- Raises the cutting deck of a robotic mower along a motor-driven screw.
- Screw: upright, stainless, M8 × 1.25, turning at 200 rpm. Stroke: 60 mm.
- A fixed steel rod, 6 mm in diameter, stands parallel to the screw, 19 mm to its right. The nut must not turn with the screw.
- A separate yoke rests on top of the nut, bored for the same screw and rod. It lifts off freely when the deck meets a bump.
- Room round the screw's axis: 13 mm fore and aft, 27 mm to either side, 10 mm below the yoke at the lowest cut, where a clip on the screw's foot stops the nut.
- Load: 26 N downward in use, 300 N if the deck jams while rising. It hangs on the yoke 11 mm ahead of the screw's axis. Motor torque is 0.2 N m at most.
- Damp, with clippings about; greased once at assembly.
- 60,000 needed yearly.

Acetal runs on a stainless screw with little friction and wear, and hardly swells in the damp, so the thread keeps its fit.

The nut is 10 mm high, which gives eight turns of thread. Spread over about 125 mm² of flank, a jam of 300 N presses with 2.4 MPa on average. As the load hangs ahead of the screw, the yoke bears on the nut's front edge, 8 mm from the axis. That adds 2.4 N m and raises the pressure at the front of the thread to about 14 MPa, still far below the 60 MPa or so at which acetal yields.

A second boss slides on the rod. At 19 mm from the screw, 0.2 N m becomes 10.5 N there, so a plain 6.2 mm bore over the full height is enough. A 3 mm plate joins the two bosses flush with their tops and gives the yoke a flat seat. A rib under it stiffens the bridge.

It is moulded with a cored hole, which is then drilled out and tapped. A moulded thread would need an unscrewing core, and its pitch would depend on shrinkage.

The model, in CadQuery:

```python
"""Lift nut."""

import math
import cadquery as cq


def tan(degrees):
    return math.tan(math.radians(degrees))


WALL = 3
DRAFT = 1
BORE_DRAFT = 0.6
GUIDE_Y = 19
NUT_T = 10

# round bosses, sized at their tips
nut_boss = cq.Workplane("XY").circle(13.5 / 2).extrude(NUT_T, taper=-DRAFT)
guide_boss = cq.Workplane("XY", origin=(0, GUIDE_Y, 0)).circle(11 / 2).extrude(NUT_T, taper=-DRAFT)

# plate, narrowing downward
length = GUIDE_Y + 6.5 + 8
plate = (
    cq.Workplane("XY", origin=(0, length / 2 - 8, NUT_T))
    .placeSketch(cq.Sketch().rect(16, length).vertices().fillet(6))
    .extrude(-WALL, taper=DRAFT)
)

# rib between the bosses, 2.2 thick at its tip
rib_start, rib_end = 6, GUIDE_Y - 5
rib_height = NUT_T - 2
rib = (
    cq.Workplane("XY", origin=(0, (rib_start + rib_end) / 2, NUT_T - 1))
    .rect(2.2 + 2 * rib_height * tan(BORE_DRAFT), rib_end - rib_start)
    .extrude(-rib_height, taper=BORE_DRAFT)
)

# tapped bore and drafted guide bore
nut_bore = cq.Workplane("XY", origin=(0, 0, -1)).circle(8 / 2).extrude(NUT_T + 2)
guide_bore = (
    cq.Workplane("XY", origin=(0, GUIDE_Y, NUT_T + 1))
    .circle(6.2 / 2)
    .extrude(-(NUT_T + 2), taper=-BORE_DRAFT)
)

nut = plate.union(nut_boss).union(guide_boss).union(rib).cut(nut_bore).cut(guide_bore)

result = nut
```
